Between a conveyor's side rail and each of its four floor supports sits a bracket that lets the support be tilted plumb at installation, up to 15 degrees either way along the line. It is then clamped. 800 a year, for a dry indoor hall.

Datum: the rail's flat underside and the support's vertical outer face, which is level with the rail's outer edge. The bracket lies against both.

- Rail: two 11 mm holes for M10 bolts, 15.9 mm inboard of the datum face and 66.7 mm apart along the line. Their 20 mm washers and heads sit below the bracket. Allow 4 mm of shift along the rail.
- Support: two 11 mm holes for M10 bolts, on its centre line, 38.1 and 88.9 mm below the rail. It turns about the upper one. Its top is 92 mm wide and ends 21.6 mm below the rail.

Each support leg carries 5.4 kN, and the lower bolt may slip, so count on the upper bolt alone.

The bracket joins a horizontal face to a vertical one and has to allow a set tilt. A folded angle of 5.7 mm S235 does both, powder coated.

The wall hangs 111.1 mm and is 101.6 mm wide, with its lower corners cut off. It has a round 11 mm hole for the pivot bolt and, 50.8 mm below, an arc slot centred on that hole. The slot's centre line spans 15 degrees each way, so the lower bolt follows the tilt and then clamps it. A support that ends 21.6 mm below the rail does not reach the full 15 degrees, though: its top corner would rise to 10.3 mm below the rail, and the heads of the rail bolts reach down to 14.1 mm. They can meet from about 10 degrees on, so the support's designer is asked to end its top 6 mm lower, 27.6 mm below the rail, and to leave its holes where they are. At 15 degrees the corner then rises to 16.1 mm below the rail, 2 mm clear of the heads. The pivot bolt's play in its two 11 mm holes can take up 1 mm of that, so a cut of 5 mm would be too little. With all the load on the pivot bolt, the hole sees 5400 N / (10 × 5.7 mm²) = 95 MPa of bearing pressure.

The flange is 44.45 mm wide and has two 19 × 11 mm slots along the rail for the 4 mm of shift. Their edges are only 4.7 mm from the bend, where folding would distort them, so they are milled afterwards. The rest is laser cut before folding. The 5.7 mm inside radius just leaves the washers a flat seat.

CAD program (FreeCAD, mm):

```python
"""Pivot plate: the rail's underside is at z = 0, the support's outer face at x = RAIL_T, and +x points inboard."""

import math
import FreeCAD as App
import Part
from FreeCAD import Vector

IN = 25.4
RAIL_T = 5.7  # 4 gauge
CLEAR = {4: 4.5, 5: 5.5, 6: 6.6, 8: 9, 10: 11, 12: 13.5, 20: 22}
BETWEEN_RAILS = 49 * IN  # between the webs of the conveyor's two side rails
WEB_X = BETWEEN_RAILS / 2
FLANGE = 1.5 * IN
EDGE_X = WEB_X + FLANGE
BOLT_X = EDGE_X - 0.625 * IN
SUPPORT_X = EDGE_X
PIVOT_W, PIVOT_FLANGE, PIVOT_H, PIVOT_STRAIGHT, PIVOT_TOE = 4 * IN, 1.75 * IN, 4.375 * IN, 3.25 * IN, 2.25 * IN
PIVOT_SLOT_X, PIVOT_SLOT_PITCH, PIVOT_SLOT = SUPPORT_X + RAIL_T - BOLT_X, 2.625 * IN, 19
PIVOT_DROP, PIVOT_ARM, PIVOT_SWING = 1.5 * IN, 2 * IN, 15  # the arc slot


def line(a, b):
    return Part.LineSegment(a, b).toShape()


def arc(a, b, c):
    return Part.Arc(a, b, c).toShape()


def angle_section(across, up, t, radius):
    """A formed angle: its heel at the origin, one leg along +x, the other along z (down if negative)."""
    def at(x, z):
        return Vector(x, 0, math.copysign(z, up))

    height = abs(up)
    bend = radius + t  # outer radius, about the same centre as the inner one
    outer_mid = bend - bend * math.sqrt(0.5)
    inner_mid = bend - radius * math.sqrt(0.5)
    return Part.Face(Part.Wire([
        line(at(0, height), at(0, bend)),
        arc(at(0, bend), at(outer_mid, outer_mid), at(bend, 0)),
        line(at(bend, 0), at(across, 0)),
        line(at(across, 0), at(across, t)),
        line(at(across, t), at(bend, t)),
        arc(at(bend, t), at(inner_mid, inner_mid), at(t, bend)),
        line(at(t, bend), at(t, height)),
        line(at(t, height), at(0, height)),
    ]))


def outline(*corners):
    """A face through the corners, whichever way round they are given."""
    return Part.Face(Part.makePolygon([*corners, corners[0]]))


def arc_slot(centre, arm, start, end, width):
    """A slot in the YZ plane along an arc, its angles in degrees from +y."""
    def at(radius, angle, along=0):
        c, s = math.cos(math.radians(angle)), math.sin(math.radians(angle))
        return centre + Vector(0, radius * c - along * s, radius * s + along * c)

    r = width / 2
    middle = (start + end) / 2
    return Part.Face(Part.Wire([
        arc(at(arm + r, start), at(arm + r, middle), at(arm + r, end)),
        arc(at(arm + r, end), at(arm, end, r), at(arm - r, end)),
        arc(at(arm - r, end), at(arm - r, middle), at(arm - r, start)),
        arc(at(arm - r, start), at(arm, start, -r), at(arm + r, start)),
    ]))


def straight_slot(x, y, length, width):
    """A slot in the XY plane, centred on x, y and running along y."""
    r = width / 2
    half = length / 2 - r
    return Part.Face(Part.Wire([
        line(Vector(x + r, y - half, 0), Vector(x + r, y + half, 0)),
        arc(Vector(x + r, y + half, 0), Vector(x, y + half + r, 0), Vector(x - r, y + half, 0)),
        line(Vector(x - r, y + half, 0), Vector(x - r, y - half, 0)),
        arc(Vector(x - r, y - half, 0), Vector(x, y - half - r, 0), Vector(x + r, y - half, 0)),
    ]))


section = angle_section(PIVOT_FLANGE, -PIVOT_H, RAIL_T, RAIL_T)
section.translate(Vector(0, -PIVOT_W / 2, 0))
part = section.extrude(Vector(0, PIVOT_W, 0))

pivot = Vector(0, 0, -PIVOT_DROP)
through_web = Vector(RAIL_T, 0, 0)
cuts = [
    Part.makeCylinder(CLEAR[10] / 2, RAIL_T, pivot, Vector(1, 0, 0)),
    arc_slot(pivot, PIVOT_ARM, 270 - PIVOT_SWING, 270 + PIVOT_SWING, CLEAR[10]).extrude(through_web),
]
for end in (-1, 1):
    toe = outline(
        Vector(0, end * PIVOT_W / 2, -PIVOT_STRAIGHT),
        Vector(0, end * PIVOT_W / 2, -PIVOT_H),
        Vector(0, end * PIVOT_TOE / 2, -PIVOT_H),
    )
    cuts.append(toe.extrude(through_web))
    slot = straight_slot(PIVOT_SLOT_X, end * PIVOT_SLOT_PITCH / 2, PIVOT_SLOT, CLEAR[10])
    cuts.append(slot.extrude(Vector(0, 0, -RAIL_T)))

for cut in cuts:
    part = part.cut(cut)

result = part.removeSplitter()
Part.show(result)
```
